- Floor plate of a serving robot, 58 kg laden; everything stands on it. 200 a year.
- Datum: midway between the drive wheels; x left, y rearward. Skirt's inside: radius 266.
- Wheels 127 × 32 at x ±185 slide 28 outward, then drop out. Gearmotors on arms 96 wide reach in to x ±43.
- Castors at (±121, −199), (±170, 159): 48 square, M5 on 36 square.
- Pivot supports at (±139, −150): M6 at offsets ±(12, 22), 6 mm dowels at ±(12, −22).
- M8 posts: (±82, ±80). M6 spring rods: (±130, 65). M6 skirt blocks: radius 240, at 25, 52, 128, 155, 208, 332°.
- M5: battery (±113, 121), (±40, 216); sensor bracket (±45, −180); earth (0, 25).
- No steel near the strip sensor, 170 wide, ahead of y −202, or over the card reader's 64 × 44 at (0, −122); its M4 screws: x ±48.
- Front castors push up 243 N at y −186; the front posts press down with more than that.

Many small pieces screw to this plate, so I take 8 mm S235: it holds M5 and M6 threads without nuts and grips the dowels. At about 9 kg it also keeps weight low. It is laser cut, then tapped, with the dowel holes reamed, and powder coated. Threads, dowel holes and a 14 mm spot on top round the earth screw are masked, as the coat would keep the dowels out and insulate the earth tag.

The wheel slots run from x 150 to 232, which leaves 3 mm beyond a withdrawn wheel. The motor openings join them and reach in to x 34. To keep a bridge outside the slots, the 500 mm round outline is stretched to 514 across; the bridge is 25 wide at the axle.

Fore-and-aft bending is worst at the motor openings' front end, y −48: 68 + 2 × 20 = 108 mm of steel, or 1,152 mm³. The front castors give at most 243 × 138 / 1,152 = 29 MPa there; further back, the load on the front posts takes the bending down again.

The castors stand so far out that their plates overhang the round outline, so 50 mm square pads carry them. A 190 mm notch frees the strip sensor, and a window the card reader.

The part in build123d (millimetres):

```python
"""Base plate."""

import math
from build123d import *

BLOCK_ANGLES = (25, 52, 128, 155)
BLOCK_SCREW_R = 240
FRONT_BLOCK_ANGLES = (208, 332)  # the skirt's two front blocks; all six are screwed from under the plate
CLEAR = {3: 3.4, 4: 4.5, 5: 5.5, 6: 6.6, 8: 9}
BASE_D = 500
BASE_W = 514
BASE_T = 8
WHEEL_SLOT, MOTOR_SLOT, BASE_NOTCH = (150, 232, 68), (34, 52), (95, -202)  # x from, x to, half length; x from, half length; half width, y
POST_GRID = (164, 160)
CASTOR_FRONT, CASTOR_REAR, CASTOR_PAD = (121, -199), (170, 159), 50
CASTOR_HOLES = 36
EARTH_Y = 25
GEAR_X = 158
ARM_T = 6
PIVOT_Y = -150
BOSS_L = 50
PIVOT_X = GEAR_X + ARM_T - BOSS_L / 2
SUPPORT_BOLTS, SUPPORT_PINS = ([(way * x, way * 22) for way in (-1, 1)] for x in (12, -12))
SPRING_X = 130
SPRING_Y = 65
STRAP_Y = 121
STRAP_SCREW_X = 113
BATTERY_STOP_SCREW = (40, 216)
BRACKET_SCREWS = (45, -180)
READER_Y = -122
READER_EARS = 96
READER_WINDOW = (64, 44)
DOWEL_D = 6
SIDES = (1, -1)  # left, right


def polar(radius, angle, z=0):
    return (radius * math.cos(math.radians(angle)), radius * math.sin(math.radians(angle)), z)


def grid(x, y, at=(0, 0)):
    return [(at[0] + a * x / 2, at[1] + b * y / 2) for b in (-1, 1) for a in SIDES]


def holes(*sets):
    """A sketch of discs, to be subtracted as round holes. Each set: a diameter and its places."""
    return Sketch() + [Pos(*spot) * Circle(d / 2, mode=Mode.PRIVATE) for d, spots in sets for spot in spots]


CASTOR_SPOTS = [(side * x, y) for x, y in (CASTOR_FRONT, CASTOR_REAR) for side in SIDES]
CASTOR_SCREWS = [spot for castor in CASTOR_SPOTS for spot in grid(CASTOR_HOLES, CASTOR_HOLES, castor)]
BATTERY_STOP_SCREWS = [(side * BATTERY_STOP_SCREW[0], BATTERY_STOP_SCREW[1]) for side in SIDES]
SUPPORT_SCREWS, SUPPORT_DOWELS = ([(side * PIVOT_X + x, PIVOT_Y + y) for side in SIDES for x, y in spots] for spots in (SUPPORT_BOLTS, SUPPORT_PINS))
SPRING_SPOTS, STRAP_SCREWS = [(side * SPRING_X, SPRING_Y) for side in SIDES], [(side * STRAP_SCREW_X, STRAP_Y) for side in SIDES]
SENSOR_SCREWS, READER_SCREWS = [(side * BRACKET_SCREWS[0], BRACKET_SCREWS[1]) for side in SIDES], [(side * READER_EARS / 2, READER_Y) for side in SIDES]
BLOCK_SCREWS = [polar(BLOCK_SCREW_R, angle)[:2] for angle in BLOCK_ANGLES + FRONT_BLOCK_ANGLES]
BASE_TAPS = [(4, READER_SCREWS), (5, CASTOR_SCREWS + STRAP_SCREWS + BATTERY_STOP_SCREWS + SENSOR_SCREWS + [(0, EARTH_Y)]), (6, SUPPORT_SCREWS)]

with BuildPart() as plate:
    with BuildSketch() as outline:
        SlotOverall(BASE_W, BASE_D)
        with Locations((0, BASE_NOTCH[1])):  # no steel round the guide sensor
            Rectangle(2 * BASE_NOTCH[0], BASE_D, align=(Align.CENTER, Align.MAX), mode=Mode.SUBTRACT)
        for side in SIDES:
            with Locations((side * (WHEEL_SLOT[0] + WHEEL_SLOT[1]) / 2, 0)):
                Rectangle(WHEEL_SLOT[1] - WHEEL_SLOT[0], 2 * WHEEL_SLOT[2], mode=Mode.SUBTRACT)
            with Locations((side * (MOTOR_SLOT[0] + WHEEL_SLOT[1]) / 2, 0)):
                Rectangle(WHEEL_SLOT[1] - MOTOR_SLOT[0], 2 * MOTOR_SLOT[1], mode=Mode.SUBTRACT)
        with Locations((0, READER_Y)):
            Rectangle(*READER_WINDOW, mode=Mode.SUBTRACT)
        fillet([v for v in outline.vertices() if abs(v.Y) < BASE_D / 2 - 1], 4)
        with Locations(*CASTOR_SPOTS):
            RectangleRounded(CASTOR_PAD, CASTOR_PAD, 8)
        add(holes(*BASE_TAPS, (CLEAR[8], grid(*POST_GRID)), (CLEAR[6], SPRING_SPOTS + BLOCK_SCREWS), (DOWEL_D, SUPPORT_DOWELS)), mode=Mode.SUBTRACT)
    extrude(amount=BASE_T)

result = plate.part
```
